The front end of a bait boat's carrying handle lies in an open-topped seat in the deck. Design the cap that holds it down and serves as the upper half of its bearing.

Datum: boat's centreline, y aft. The trunnion is 8 mm in diameter, lies along y at x = 0, and ends with its stub at y = -90. Its running bore is 8.4 mm. The hopper's mouth begins at y = -82 on the centreline and slopes aft to either side. The cap rests on a level floor 4.4 mm below the deck's surface, about 2.5 mm above the trunnion's axis. Threaded M3 inserts stand at (±10, -85).

The deck has room for the cap as far as y = -98 and x = ±15. Nothing may stand above the deck except screw heads.

The handle pulls up with 210 N at worst and turns by hand. Wet, sunny, sometimes freezing. 3,000 a year.

Two screws, 20 mm apart, hold down a trunnion that pulls with 210 N between them, or 105 N on each. The cap is a short beam in bending, so I choose glass-filled nylon for its strength.

It is injection moulded as a shield-shaped plate, 29 mm wide, pointed forward and cut off by the hopper's mouth. Its top is the deck's own surface, so it lies flush.

The 8.4 mm bore cuts into its underside and leaves about 2.8 mm over the trunnion. The bore is blind, so the front of the cap keeps its full thickness and stiffens the thin part.

The screw holes are 3.4 mm, with 6 mm pockets that sink the heads and leave 1.8 mm under them. The pockets open upward and the bore downward, so a simple two-part mould forms the cap. Square to the trunnion, which dips 1.7° forward, the bore's blind end would hook the core by about 0.04 mm, so it leans 1° the other way. For that its lower edge lies 0.07 mm further forward, and the stub keeps its 0.4 mm of room. The 210 N is to be proved by a pull test.

CAD program (CadQuery, mm):

```python
"""Front foot: the cap over the handle's front trunnion. x to port, y aft, z up from the boat's keels."""

import math
import cadquery as cq

DRAFT = 1
CREASE_RADIUS = 2.5
BROW = (0, -100, 234.5)
LAMP_INNER = (76, -72, 233)
DECK_RISE = 0.03
MOUTH = [(0, -82), (74, -58)]
MOUTH_Z = 235
WELL_DRAFT = 1.5
WELL_RADIUS, WELL_BLEND = 4, 2  # of its corners, and of the edges of its mouth
CLEAR_D = 3.4
HANDLE_SINK = 7
TRUNNION_D = 8
TRUNNION_IN = 5
TRUNNION_PLAY = 0.4
STUB_LENGTH = 3
FOOT_HALF_WIDTH, FOOT_SCREW_X = 14.5, 10
FOOT = dict(tip=-97, side=-92.5, screw=-85)
FOOT_Z = 230.5


def tan(degrees):
    return math.tan(math.radians(degrees))


def deck():
    """The crown of the deck around the foot: it rises aft and falls to both sides of a rounded ridge."""
    drop = BROW[2] + DECK_RISE * (LAMP_INNER[1] - BROW[1]) - LAMP_INNER[2]
    fall = drop / LAMP_INNER[0] / math.hypot(1, DECK_RISE)  # square to the ridge
    half_width, depth, length = 20, 10, 35
    angle = math.atan(fall)
    x = CREASE_RADIUS * math.sin(angle)
    top = CREASE_RADIUS - CREASE_RADIUS / math.cos(angle)
    return (
        cq.Workplane(cq.Plane(BROW, (1, 0, 0), (0, -1, -DECK_RISE)))
        .moveTo(-half_width, -depth)
        .lineTo(half_width, -depth)
        .lineTo(half_width, -fall * half_width)
        .lineTo(x, -fall * x)
        .threePointArc((0, top), (-x, -fall * x))
        .lineTo(-half_width, -fall * half_width)
        .close()
        .extrude(-length)
    )


def hopper():
    """The front corner of the hopper, between its two steep walls."""
    (x0, y0), (x1, y1) = MOUTH
    lean = cq.Vector(0, -tan(WELL_DRAFT) * math.hypot(x1 - x0, y1 - y0) / (x1 - x0), 1)
    mouth = cq.Wire.makePolygon([(x0, y0, MOUTH_Z), (x1, y1, MOUTH_Z), (-x1, y1, MOUTH_Z)], close=True)
    room = cq.Solid.extrudeLinear(mouth, [], lean * 30).translate(lean * -15)
    corner = cq.selectors.NearestToPointSelector((x0, y0, MOUTH_Z))
    return cq.Workplane(obj=room).edges(corner).fillet(WELL_RADIUS)


def trunnion_seat():
    """The bore in which a trunnion turns; its blind end leans, so that the core draws downward."""
    axis = cq.Vector(0, 1, DECK_RISE).normalized()
    y = MOUTH[0][1]
    start = cq.Vector(0, y, BROW[2] + DECK_RISE * (y - BROW[1]) - HANDLE_SINK) + axis * 6
    reach = 6 + TRUNNION_IN + STUB_LENGTH + TRUNNION_PLAY
    # 0.2 further on along the axis, the leaning end still clears the stub by its full play
    end = start - axis * (reach + 0.2)
    room = (
        cq.Workplane("YZ")
        .polyline([
            (end.y - 10 * tan(DRAFT), end.z - 10),
            (end.y + 30, end.z - 10),
            (end.y + 30, end.z + 10),
            (end.y + 10 * tan(DRAFT), end.z + 10),
        ])
        .close()
        .extrude(10, both=True)
    )
    return (
        cq.Workplane(cq.Plane(start, (1, 0, 0), axis * -1))
        .circle((TRUNNION_D + TRUNNION_PLAY) / 2)
        .extrude(reach + 1)
        .intersect(room)
    )


def screw_hole(x):
    """A clearance hole with a drafted recess for the screw's head."""
    return (
        cq.Workplane("XZ", origin=(x, FOOT["screw"], FOOT_Z))
        .polyline([(0, -1), (CLEAR_D / 2, -1), (CLEAR_D / 2, 1.8), (3, 1.8), (3 + 6.2 * tan(DRAFT), 8), (0, 8)])
        .close()
        .revolve(360, (0, 0), (0, 1))
    )


# the deck with the hopper sunk into it, and the edge of its mouth blended
skin = (
    deck()
    .cut(hopper())
    .edges(cq.selectors.BoxSelector((-19, -83, 233), (19, -74, 236)))
    .fillet(WELL_BLEND)
)

# the plan of the foot runs out into the hopper
inner = FOOT["tip"] + 25
cap = (
    cq.Workplane("XY", origin=(0, 0, FOOT_Z))
    .polyline([
        (0, FOOT["tip"]),
        (FOOT_HALF_WIDTH, FOOT["side"]),
        (FOOT_HALF_WIDTH, inner),
        (-FOOT_HALF_WIDTH, inner),
        (-FOOT_HALF_WIDTH, FOOT["side"]),
    ])
    .close()
    .extrude(8, taper=DRAFT)
    .intersect(skin)
    .cut(trunnion_seat())
)
for x in (FOOT_SCREW_X, -FOOT_SCREW_X):
    cap = cap.cut(screw_hole(x))

result = cap
```
